This is the starboard half of a bait hopper's floor. It carries 0.5 kg of wet bait and swings down 90° to drop it. Measure from the middle of its hinge line, which rises 3° aft and lies 47.7 mm from the boat's centreline. Pins of 2 mm enter from lugs 85.4 mm fore and aft; a 4.3 mm torsion spring sits 76 to 82 mm aft, and its 11 mm leg lies in the door and presses it open. The hopper's walls end 3.2 mm above the line. A level bolt, 4.3 mm below the line's front end, holds only the forward free corner: it reaches 6 mm past the centreline and back to 84.2 mm forward. The port door's lap reaches 4 mm past the centreline underneath. Screws need a driver's way of 9 mm at 2.5 mm outboard (0 and 60 mm fore and aft) and 22.7 mm inboard (89.2 mm fore and aft). Each screw sits in an ear of the hull, 8.4 mm wide, which the door, hung on the deck and shut, must pass as the deck is lowered. Yearly need: 4,000.

Held by two hinges and one corner, the door is twisted by its load. It is injection moulded in ABS as a 2.6 mm plate, 176.8 x 50.5 mm, with ribs only underneath, so bait slides off a flat top. Besides the notches in its edges, a pocket at each end of the hinge edge breaks it, 6 mm wide and 4.4 mm deep, and open right through over the last 5.9 mm to that edge. The aft one takes the spring; the forward one stays empty, can hold a little bait and lets crumbs fall out past the pin. It has no use, so it and the thickening under it should be left out.

Two long ribs stiffen the edges, and four diagonal ribs between them resist the twist. The rib by the free edge is set 4.5 mm in, which leaves room for the other door's lap. The top runs 0.9 mm below the hopper's walls.

A thick pad at the forward corner overlaps the bolt by about 4 mm. Its underside is cut level, although the door slopes 3°, so it rests flat. The hinge knuckles have 2.25 mm bores to turn freely on wet pins, and their outer faces form the stop at 90°. Notches 9.4 mm wide pass the hull's ears and let a driver reach the screws.

The part in FreeCAD (millimetres):

```python
"""Door. The starboard door. It is clicked shut first, by hand.

The origin is the middle of the hinge line: x looks outboard, y forward along the line, and z up, square to the plate.
The hopper's figures below are the boat's, whose y looks aft."""

import math
import FreeCAD as App
import Part
from FreeCAD import Vector

HOPPER_X = 50.5
HOPPER_FRONT = -37.5
HOPPER_BACK = 141.5
HOPPER_MID, HOPPER_PITCH, END_SCREW_X, SCREW_OFF = (HOPPER_FRONT + HOPPER_BACK) / 2, 60, 25, 0.3
HOPPER_SCREWS = [(END_SCREW_X, HOPPER_FRONT + SCREW_OFF), *((HOPPER_X - SCREW_OFF, HOPPER_MID + k * HOPPER_PITCH) for k in (-1, 0, 1)), (END_SCREW_X, HOPPER_BACK - SCREW_OFF)]
PIN_BORE = 2.25
DOOR_X, DOOR_Z, DOOR_EDGE = 47.7, 90, 3.2  # the hinge line at the front, and how far the hopper's walls end above it
DOOR_HALF, DOOR_LUG, DOOR_TOP, DOOR_PLATE, DOOR_LAP = 88.4, 85.4, 2.3, 2.6, 4
FLOOR_RISE = 3                     # degrees. The floor rises aft as the laden boat trims under way, so that the bait stays dry
KNUCKLE_Y = 68
SPRING_GAP = (76, 82)
BOLT_TOP = 85.7


def oblong(x0, x1, y0, y1, z):
    return Part.makePolygon([Vector(x0, y0, z), Vector(x1, y0, z), Vector(x1, y1, z), Vector(x0, y1, z), Vector(x0, y0, z)])


def block(x0, x1, y0, y1, z0, z1, draft=0):
    """An oblong raised from z0 to z1, narrowing towards z1 by the draft."""
    x0, x1 = min(x0, x1), max(x0, x1)
    y0, y1 = min(y0, y1), max(y0, y1)
    if not draft:
        return Part.makeBox(x1 - x0, y1 - y0, abs(z1 - z0), Vector(x0, y0, min(z0, z1)))
    inset = abs(z1 - z0) * math.tan(math.radians(draft))
    return Part.makeLoft([oblong(x0, x1, y0, y1, z0), oblong(x0 + inset, x1 - inset, y0 + inset, y1 - inset, z1)], True, True)


DOOR_W, DOOR_UNDER = DOOR_X - 0.4, DOOR_TOP - DOOR_PLATE


def door_pin_bore(end, stop):
    start = KNUCKLE_Y + 1.5
    return Part.makeCylinder(PIN_BORE / 2, stop - start, Vector(0, end * start, 0), Vector(0, end, 0))


front = 1
rib = -DOOR_W + DOOR_LAP + 0.5

inner, end_y = -4.2, DOOR_LUG - 0.5
span, pitch = inner - rib - 0.2, KNUCKLE_Y / 2

# the plate, rounded along its outboard top edge
round_x, sag = DOOR_EDGE - DOOR_TOP, DOOR_TOP * math.sqrt(0.5)
arc = Part.Arc(Vector(DOOR_EDGE, -DOOR_HALF, 0), Vector(round_x + sag, -DOOR_HALF, sag), Vector(round_x, -DOOR_HALF, DOOR_TOP)).toShape()
sides = Part.makePolygon([Vector(x, -DOOR_HALF, z) for x, z in [
    (round_x, DOOR_TOP), (-DOOR_W, DOOR_TOP), (-DOOR_W, DOOR_UNDER), (DOOR_EDGE, DOOR_UNDER), (DOOR_EDGE, 0)]])
leaf = Part.Face(Part.Wire([arc] + sides.Edges)).extrude(Vector(0, 2 * DOOR_HALF, 0))

leaf = leaf.fuse([
    block(rib, rib + 1.6, -DOOR_HALF + 8, DOOR_HALF - 8, DOOR_UNDER, -5, 0.5),
    block(inner, inner + 1.6, 1 - SPRING_GAP[0], SPRING_GAP[0] - 1, DOOR_UNDER, -5, 0.5),
]).removeSplitter()

for k in range(4):  # diagonal ribs against twist
    reach, slant = math.hypot(span, pitch) / 2, math.degrees(math.atan2(pitch, span)) * (-1) ** k
    diagonal = block(-reach, reach, -0.7, 0.7, DOOR_UNDER, -4, 0.5)
    diagonal.rotate(Vector(0, 0, 0), Vector(0, 0, 1), slant)
    diagonal.translate(Vector((rib + inner) / 2 + 0.8, (k - 1.5) * pitch, 0))
    leaf = leaf.fuse(diagonal).removeSplitter()

level = block(-60, 0, -9, 9, BOLT_TOP - DOOR_Z, -7)
level.rotate(Vector(0, 0, 0), Vector(1, 0, 0), front * FLOOR_RISE)
level.translate(Vector(0, front * DOOR_HALF, 0))
catch = block(-DOOR_W, -DOOR_W + 9, front * DOOR_HALF, front * (DOOR_HALF - 5), DOOR_UNDER, -5, 0.5).cut(level)  # lies on the bolt
leaf = leaf.fuse(catch).removeSplitter()

for end in (-1, 1):
    for lug in (
        block(DOOR_EDGE - 2, DOOR_EDGE, end * end_y, end * KNUCKLE_Y, DOOR_UNDER, -4.3, 0.5),  # its outer face is the stop
        block(-3, DOOR_EDGE - 1, end * end_y, end * KNUCKLE_Y, DOOR_UNDER, -2.6),
        block(-13.5, -2.6, end * (SPRING_GAP[0] - 1.4), end * (SPRING_GAP[1] + 1.4), DOOR_UNDER, -3.6, 0.5),
    ):
        leaf = leaf.fuse(lug).removeSplitter()
    leaf = leaf.cut([
        block(-4.8, 5, end * end_y, end * 95, -6, 6),
        block(-12, 5, end * SPRING_GAP[0], end * SPRING_GAP[1], -2.1, 6, -0.5),
        block(-2.7, 5, end * SPRING_GAP[0], end * SPRING_GAP[1], -6, -2),
        door_pin_bore(end, DOOR_LUG),
    ]).removeSplitter()

# they pass the hull's ears, and let a driver reach the screws there
leaf = leaf.cut([Part.makeCylinder(9.4 / 2, 5, Vector(x - DOOR_X, y - HOPPER_MID, -1)) for x, y in HOPPER_SCREWS]).removeSplitter()

result = leaf
Part.show(result)
```
